- Lower half of the body of a hand-launched mapping aircraft of up to 0.9 kg. It carries the equipment and lands on grass, stopping from 10 m/s in 0.5 m.
- Datum, mm: x from the centre line, y aft from the nose, z up from the ground.
- Upper half: meets on a plane from z 29 at y 68.5 to z 20.3 at y 324.5. Nose cap: y 28.
- Spar sockets: 8 mm tubes swept back 15°, axes meeting at (0, 165, 21.6). Root plates at x ±84.5.
- Camera: 59 x 40.5, centred at y 139.5, 20 mm lens facing down.
- Battery anchors: 8 x 16 x 6.5 at (±23, 106).
- Autopilot tray: 37 wide, y 176.5 to 219.3.
- Servos: 23 x 11.5 x 19, lying on their sides, shafts at (±28.5, 194.5, 32).
- Motor sleeve: 20 mm, y 280 to 305, axis z 16.5. Hub screws reach down to z 4.6 at y 332.
- Elevon linkages: axes swept back 15° from (0, 250.5, 21.6). Along each from there: a bearing block 11 x 11 from 8.5 to 19 mm, a 10 mm coupler head to 29.3 mm, and a 4 mm square tube that runs on into the wing.
- Wing locks: nylon blocks glued to the body's corners, outside the lines (±100, 66.5) to (±84.5, 81.5) in front and (±84.5, 267.5) to (±83.5, 268) to (±59.5, 304) behind.
- Hatch magnets: 8 x 2, at (±31.5, 214), tops at z 33.
- Motor's plug and socket: 13.2 wide, 5.2 high, centred at x -38.4, y 126 to 145, underside at z 14.5.
- 300 a year.

The part must be light, spring back after landings and locate many units, so it is expanded polypropylene of 40 g/l, its beads fused in a two-part mould. The cavity forms the belly and the core forms every well, so all wells open upward with 1° of draft.

The floors step to suit their loads. The battery's is at z 14.5. The camera's is at z 9.5, which keeps its glass off the ground above a 26 mm window. Two skids stand about 4 mm below the belly and take the wear. A third, under the tail, reaches the ground at y 304: 4.6 mm over the 28 mm to the hub screws keeps them clear up to 9° nose up.

Two decks rise above the joint plane to z 33, so that each servo lies in a bed with its shaft at the right height. Cells in the wing stubs leave 6 mm of skin and save mass, with a 15 mm web left around each spar socket.

The model, in CadQuery:

```python
"""Lower shell."""

import math
import cadquery as cq

DRAFT = 1                                    # of all moulded pockets and edges, degrees
JOINT_X, TIP_X = 84.5, 420
ROOT_LE, ROOT_TE, ROOT_UP, ROOT_DOWN = (68.5, 29), (324.5, 20.3), 23.5, 11
TIP_LE, TIP_TE, TIP_UP, TIP_DOWN = (220.5, 27), (397, 20.3), 15.5, 6.5
TE_THICK = 2.6
AIRFOIL = [(0.01, 0.28, 0.4), (0.035, 0.55, 0.7), (0.08, 0.78, 0.93), (0.14, 0.93, 1), (0.23, 1, 0.98), (0.35, 0.95, 0.94),
           (0.5, 0.76, 0.88), (0.65, 0.48, 0.8), (0.8, 0.22, 0.52), (0.9, 0.09, 0.27), (1, 0, 0)]
SWEEP, HINGE_Y, HINGE_Z = 15, 250.5, 21.6
TUBE_WAY = 6.8
CHANNEL_U = (90, 178)
SPAR_V = -82.6
SOCKET_D = 8
SOCKET_U = (-14, 62)
STUB_SKIN, STUB_CELL_X, STUB_CELL_Y, STUB_WEB = 6, 77.5, 90, 15              # cells between the shells, in the wing stubs
STUB_CELL_EDGES = [(58.5, STUB_CELL_Y), (56.5, 210), (46, 222.5), (35, 231.5), (21, 231.5)]      # inner edges
PLATE_L, PLATE_T = 60, 2                     # root plates
TAIL_Y = 304
TAIL_LIP = [(16.7, 286), (90, 286), (90, 310), (15.1, 310)]                  # the trailing edge, which is all upper shell
FRONT_LOCK = [(100, 66.5), (JOINT_X, 81.5)]  # inner edges of the two locks
REAR_LOCK = [(JOINT_X, 267.5), (83.5, 268), (59.5, TAIL_Y)]
SEAM_Y = 28
BELLY = [(SEAM_Y, 55.5, 12.5, 5), (55, 58, 9, 4.6), (80, 58.5, 7, 4.4), (120, 58, 5, 4.2), (160, 55.5, 4, 4), (200, 44, 4, 3.4),
         (240, 27, 4, 2.7), (275, 17, 3.5, 2.4), (306, 14.5, 3, 2.3)]
STUB = [(113, 113, 0, 0, 0), (81, JOINT_X, 14, 0, 0), (58, JOINT_X, 16.5, -19, 4)]
SKID_X, SKID_Y, SKID_W = 23, (92, 226), 14
TAIL_SKID = [(0, 11, 290), (6, 14, 275)]
NOSE_ROOM, NOSE_FLOOR = [(49, 24), (48.5, 50), (36, 70)], 19                 # (x, z)
BATTERY_WELL, BATTERY_FLOOR = [(51, 75), (51, 121)], 14.5
CAMERA_WELL, CAMERA_FLOOR = [(42, 118.5), (42, 163), (19, 177)], 9.5
PLUG_WELL = [(46, 116), (46, 155)]           # a ledge beside the camera, level with the battery's floor
AVIONICS_WELL, AVIONICS_FLOOR = [(19.5, 170), (19.5, 220)], 8.5
TAIL_WELL, TAIL_FLOOR = [(12.5, 212), (12.5, 246), (8, 282)], 9.5
WINDOW_D, OUTLET_Y, OUTLET = 26, 270, (9, 14)
DECK_Z, DECK_U, DECK_EDGE = 33, 10.5, [(33, 226.5), (43, 218.5), (52, 207), (52, 184)]
MAGNET_AT, MAGNET_D, MAGNET_T = (31.5, 214), 8, 2
SERVO_U, SERVO_V, SERVO_W = 13, -61.5, 10.4  # the output axis at the case's face
SERVO_H = 19
SERVO_L = 23
SERVO_T = 11.5
SERVO_END = 6
LEAD_SLOT, LEAD_Z = 5.5, 25.3
END_PLAY = 0.2
HORN_U = 5.5
HORN_HUB = (10, 2.8)
BEARING_L = 10.5
BEARING_W = 11
COUPLER_D = 10
COUPLER_L = 21
MOTOR_Y = 305
MOTOR_Z = 16.5
MOUNT_D = 20
MOUNT_L = 25
HOLDER_Y = 79
ANCHOR_Y = 106
ANCHOR = (8, 16, 6.5)
CAMERA_Y = 139.5
COS, SIN = math.cos(math.radians(SWEEP)), math.sin(math.radians(SWEEP))
SPLIT = cq.Plane(origin=(0, *ROOT_LE), xDir=(1, 0, 0), normal=(0, ROOT_LE[1] - ROOT_TE[1], ROOT_TE[0] - ROOT_LE[0]))
COUPLER_U = HORN_U + HORN_HUB[1]
BEARING_U = COUPLER_U + END_PLAY
JOURNAL_L = BEARING_L + 2 * END_PLAY
SERVO_FRONT, SERVO_BACK = SERVO_V + SERVO_END - SERVO_L, SERVO_V + SERVO_END


def mix(a, b, share):
    return a + (b - a) * share


def split_z(y):
    """Height of the plane between the body shells."""
    return mix(ROOT_LE[1], ROOT_TE[1], (y - ROOT_LE[0]) / (ROOT_TE[0] - ROOT_LE[0]))


def plan(u, v):
    """A plan point by its place along and behind the hinge line."""
    return u * COS - v * SIN, HINGE_Y + u * SIN + v * COS


def at_x(x, v):
    """Plan point where the line v behind the hinge crosses x."""
    return plan((x + v * SIN) / COS, v)


def outboard(solid, u, v=0):
    """The solid moved to a place with X outboard along the hinge line and Z up."""
    return solid.rotate((0, 0, 0), (0, 0, 1), SWEEP).translate((*plan(u, v), HINGE_Z))


def whole(half):
    """A symmetric outline from its left half."""
    return [*half, *((-x, y) for x, y in half[::-1] if x)]


def oblong(x0, x1, y0, y1):
    return [(x0, y0), (x1, y0), (x1, y1), (x0, y1)]


def leftward(outline):
    """The outline running counter-clockwise, so that its face looks along its plane's normal."""
    area = sum(a[0] * b[1] - a[1] * b[0] for a, b in zip(outline, [*outline[1:], outline[0]]))
    return outline if area > 0 else outline[::-1]


def drafted(outline, base, end, corner=0, draft=DRAFT):
    """A plan outline at height base, drawn in by its draft toward height end."""
    outline = leftward(outline)
    sketch = cq.Sketch().polygon([*outline, outline[0]])
    if corner:
        sketch = sketch.vertices().fillet(corner)
    solid = cq.Workplane("XY", origin=(0, 0, base)).placeSketch(sketch).extrude(abs(end - base), taper=draft)
    return solid if end > base else solid.mirror("XY", (0, 0, base))


def pin(x, y, d, base, end, draft=DRAFT):
    """A round core, d across at height base, with draft down to height end."""
    depth = base - end
    return cq.Workplane(obj=cq.Solid.makeCone(d / 2, d / 2 - depth * math.tan(math.radians(draft)), depth,
                                              cq.Vector(x, y, base), cq.Vector(0, 0, -1)))


def trough(d, depth, length):
    """A round-bottomed groove along X for a tube on the X axis; it opens up."""
    r, flare = d / 2, d / 2 + depth * math.tan(math.radians(DRAFT))
    return (cq.Workplane("YZ").moveTo(-r, 0).threePointArc((0, -r), (r, 0))
            .lineTo(flare, depth).lineTo(-flare, depth).close().extrude(length))


def station(x):
    """The wing's section at x: leading edge, trailing edge, heights over and under the chord."""
    share = (x - JOINT_X) / (TIP_X - JOINT_X)
    le, te = ((x, *(mix(a, b, share) for a, b in zip(root, tip))) for root, tip in ((ROOT_LE, TIP_LE), (ROOT_TE, TIP_TE)))
    return le, te, mix(ROOT_UP, TIP_UP, share), mix(ROOT_DOWN, TIP_DOWN, share)


def airfoil(le, te, up, down, fore=0, aft=0):
    """One section; fore and aft stretch its first and its last fifth."""
    le, te = cq.Vector(*le), cq.Vector(*te)

    def spot(s, height):
        stretch = aft * max(0, 5 * s - 4) - fore * max(0, 1 - 5 * s) ** 2
        return mix(le, te, s) + cq.Vector(0, 0, height) + (te - le).normalized() * stretch

    top = [spot(s, up * a + TE_THICK / 2 * s ** 0.5) for s, a, _ in AIRFOIL]
    low = [spot(s, -down * b - TE_THICK / 2 * s ** 0.5) for s, _, b in AIRFOIL]
    run = [s ** 0.5 + s for s, _, _ in AIRFOIL]
    curve = cq.Edge.makeSpline([*top[::-1], spot(0, 0), *low], parameters=[*(-r for r in run[::-1]), 0, *(0.8 * r for r in run)])
    return cq.Wire.assembleEdges([curve, cq.Edge.makeLine(low[-1], top[-1])])


def row_at(rows, y):
    """The row at y, on smooth curves through the given rows that never overshoot them."""
    rates = [[(q - p) / (b[0] - a[0]) for p, q in zip(a, b)] for a, b in zip(rows, rows[1:])]
    slopes = [rates[0], *([2 * p * q / (p + q) if p * q > 0 else 0 for p, q in zip(a, b)] for a, b in zip(rates, rates[1:])), rates[-1]]
    k = max([0] + [i for i, row in enumerate(rows[:-1]) if row[0] <= y])
    h = rows[k + 1][0] - rows[k][0]
    t = (y - rows[k][0]) / h
    return [(1 + 2 * t) * (1 - t) ** 2 * a + t * (1 - t) ** 2 * h * p + t * t * (3 - 2 * t) * b + t * t * (t - 1) * h * q
            for a, b, p, q in zip(rows[k], rows[k + 1], slopes[k], slopes[k + 1])]


def oval(y, half, bottom, mid, full):
    """A body section at y, widest at height mid, from where its sides lean in by the draft. Fullness 2 is an ellipse, 5 nearly square."""
    points, high = [], mid - bottom
    for k in range(32):
        c, s = (f(math.radians(90 + k * 360 / 32)) for f in (math.cos, math.sin))
        r = (abs(c) ** full + abs(s) ** full) ** (-1 / full)
        lean = high * abs(s) * r * math.tan(math.radians(1.5 * DRAFT))
        points.append(cq.Vector((half - lean) * c * r, y, mid + high * s * r))
    return cq.Wire.assembleEdges([cq.Edge.makeSpline(points, periodic=True, parameters=list(range(33)))])


def fuselage():
    """The belly; widest just beyond the split."""
    sections = []
    for angle in range(0, 181, 12):
        y, half, z, full = row_at(BELLY, mix(BELLY[0][0], BELLY[-1][0], (1 - math.cos(math.radians(angle))) / 2))
        sections.append(oval(y, half, z, split_z(y) + 1.5, full))
    return cq.Workplane(obj=cq.Solid.makeLoft(sections))


def stubs():
    """The wing's section carried through the body, with the strakes at its front."""
    sections = []
    for side, rows in ((1, STUB), (-1, STUB[::-1])):
        for x, like, fore, aft, deeper in rows:
            le, te, up, down = station(like)
            sections.append(airfoil((side * x, *le[1:]), (side * x, *te[1:]), up, down + deeper, fore, aft))
    return cq.Workplane(obj=cq.Solid.makeLoft(sections, True))


PLATE_Y = at_x(JOINT_X, SPAR_V)[1]
SHELL_PLAN = whole([(FRONT_LOCK[0][0], 0), *FRONT_LOCK, *REAR_LOCK])


def shell_rooms():
    """What the shell leaves free on its left side for the root plate and the linkage."""
    base = HINGE_Z + 8
    bearing = [plan(u, v) for u, v in oblong(BEARING_U - 0.25, COUPLER_U + JOURNAL_L, -BEARING_W / 2 - 0.2, BEARING_W / 2 + 0.2)]
    return [drafted(oblong(JOINT_X - PLATE_T - 0.2, JOINT_X + 3, PLATE_Y - PLATE_L / 2 - 0.4, PLATE_Y + PLATE_L / 2 + 0.4), base, 0),
            drafted(bearing, base, HINGE_Z - BEARING_W / 2),
            outboard(trough(COUPLER_D + 0.8, 10, COUPLER_L - JOURNAL_L + 1.5), COUPLER_U + JOURNAL_L - 1),
            outboard(trough(TUBE_WAY, 10, CHANNEL_U[0] - COUPLER_U - JOURNAL_L + 4), COUPLER_U + JOURNAL_L),
            outboard(trough(SOCKET_D, 10, SOCKET_U[1] - SOCKET_U[0] + 5), SOCKET_U[0], SPAR_V)]


def stub_cells():
    """The two cells in the left wing stub, ahead of the spar's web and behind it."""
    front, *rear = STUB_CELL_EDGES
    inner, fore, aft = rear[0][0], SPAR_V - STUB_WEB / 2, SPAR_V + STUB_WEB / 2
    outlines = [[front, (STUB_CELL_X, STUB_CELL_Y), at_x(STUB_CELL_X, fore), at_x(inner, fore)],
                [*rear, at_x(rear[-1][0], -STUB_WEB / 2 - 1), at_x(STUB_CELL_X, -STUB_WEB / 2), at_x(STUB_CELL_X, aft), at_x(inner, aft)]]
    roof = stubs().translate((0, 0, STUB_SKIN))
    return [drafted(outline, split_z(CAMERA_Y) + 6.5, HINGE_Z - 32).intersect(roof) for outline in outlines]


def pocket(x, y, width, length, base, end):
    """The room for a block that is glued in."""
    return drafted(oblong(x - width / 2 - 0.25, x + width / 2 + 0.25, y - length / 2 - 0.25, y + length / 2 + 0.25), base, end)


def mount_seat():
    return trough(MOUNT_D, 14, MOUNT_L + 5).rotate((0, 0, 0), (0, 0, 1), 90).translate((0, MOTOR_Y - MOUNT_L, MOTOR_Z))


def lower_skin():
    """The lower shell's outside, with its three skids and the two decks that carry the servos."""
    skid = drafted(oblong(SKID_X - SKID_W / 2, SKID_X + SKID_W / 2, *SKID_Y), 14, 0, 6.5, 12).faces("<Z").edges().fillet(2.5)
    ends = []
    for z, width, front in TAIL_SKID:
        length = TAIL_Y + width - front
        end = cq.Sketch().rect(width, length).vertices().fillet(width / 3)
        ends.append(end.moved(cq.Location(cq.Vector(0, front + length / 2, z))))
    tail_skid = cq.Workplane("XY").placeSketch(*ends).loft()

    deck_front = plan(DECK_U, SERVO_FRONT + 0.3)
    deck_back = (DECK_U / COS - (DECK_EDGE[0][1] - HINGE_Y) * SIN / COS, DECK_EDGE[0][1])
    bed = [plan(u, v) for u, v in oblong(0, 45, SERVO_FRONT - 5, SERVO_BACK + 0.2)]
    deck = (drafted([deck_front, deck_back, *DECK_EDGE], HINGE_Z, DECK_Z)
            .cut(drafted(bed, DECK_Z + 2, HINGE_Z + SERVO_W - SERVO_T / 2)))

    tail_lip = drafted(TAIL_LIP, HINGE_Z + 5, HINGE_Z - 10)
    below_split = cq.Workplane(SPLIT).rect(300, 700).extrude(-100)
    skin = (stubs().cut(tail_lip).cut(tail_lip.mirror("YZ"))
            .union(fuselage())
            .union(tail_skid)
            .intersect(below_split)
            .intersect(drafted(SHELL_PLAN, ROOT_LE[1] + 3, -1)))
    for part in (skid, deck):
        skin = skin.union(part).union(part.mirror("YZ"))
    return skin


def lower_rooms():
    """The wells, grooves and openings that the lower shell has from above."""
    top = DECK_Z + 1
    nose_well = [(NOSE_ROOM[0][0], SEAM_Y - 6), (NOSE_ROOM[0][0], HOLDER_Y + 2)]
    wells = [(nose_well, NOSE_FLOOR), (BATTERY_WELL, BATTERY_FLOOR), (PLUG_WELL, BATTERY_FLOOR), (CAMERA_WELL, CAMERA_FLOOR),
             (AVIONICS_WELL, AVIONICS_FLOOR), (TAIL_WELL, TAIL_FLOOR)]
    lead_slot = [plan(u, v) for u, v in oblong(2, SERVO_U + SERVO_H - 1, SERVO_BACK - 0.5, SERVO_BACK + LEAD_SLOT)]
    outlet = oblong(-OUTLET[0] / 2, OUTLET[0] / 2, OUTLET_Y - OUTLET[1] / 2, OUTLET_Y + OUTLET[1] / 2)
    left = [*shell_rooms(), *stub_cells(), drafted(lead_slot, top, LEAD_Z - 2), pin(*MAGNET_AT, MAGNET_D + 0.15, top, DECK_Z - MAGNET_T),
            pocket(SKID_X, ANCHOR_Y, *ANCHOR[:2], BATTERY_FLOOR + 1, BATTERY_FLOOR - ANCHOR[2])]
    return [*(drafted(whole(half), top, floor, 2) for half, floor in wells), mount_seat(),
            pin(0, CAMERA_Y, WINDOW_D, CAMERA_FLOOR + 1, 1), drafted(outlet, TAIL_FLOOR + 1, 1, 3),
            *left, *(room.mirror("YZ") for room in left)]


shell = lower_skin()
for room in lower_rooms():
    shell = shell.cut(room)

result = shell
```
